A robot's dust box drops into its well and must then be sealed to the duct that leads to the fan. The seal stays on the duct.

- Openings in box and duct: 30 x 6.5 mm, with 2 mm corners, in line when the box is down.
- Flat land on the box: 3 mm wide round its opening.
- The duct's face is as wide at the sides and below, but only 2 mm above the opening.
- Both faces lean 8 degrees from upright. With the box down they stand 2 mm apart.
- The box comes straight down and must not rub on the seal for more than its last 10 mm.
- Suction: 2,000 Pa. Fine dust; the box is lifted out after most runs.
- Number: 100,000 a year.

At 2,000 Pa the seal needs little pressure, but it has to follow two moulded faces that are never quite parallel. Soft foam does that with hardly any force on the box.

I take it 3 mm thick. In the 2 mm gap it is squeezed by a third, which covers some warp in both faces. The lean turns that 1 mm of squeeze into about 1 / sin 8° = 7 mm of downward travel, so the box rubs only at the very end. A thickness of 4 mm would already rub for 14 mm.

The opening matches the port, so no foam stands in the air. The frame is 3 mm wide all round, 36 x 12.5 mm outside, to use the box's full land. Along the top the duct backs only 2 mm of it, which I accept. It is a flat ring, cut from sheet on a steel-rule die and glued to the duct.

The part in CadQuery (millimetres):

```python
"""Outlet gasket, drawn flat: the port's y and z in the robot are x and y here, and the side glued to the duct is on z = 0."""

import cadquery as cq

PORT, SEAL_W = (23, 53, 61, 67.5), 3  # y and z of the clean-air port, and the width of its gasket
thickness = 3


def rect(x0, x1, y0, y1, r, grow=0):
    return (
        cq.Workplane("XY")
        .center((x0 + x1) / 2, (y0 + y1) / 2)
        .rect(x1 - x0 + 2 * grow, y1 - y0 + 2 * grow)
        .extrude(thickness)
        .edges("|Z")
        .fillet(r + grow)
    )


outline = rect(*PORT, 2, SEAL_W)
opening = rect(*PORT, 2)

result = outline.cut(opening)
```
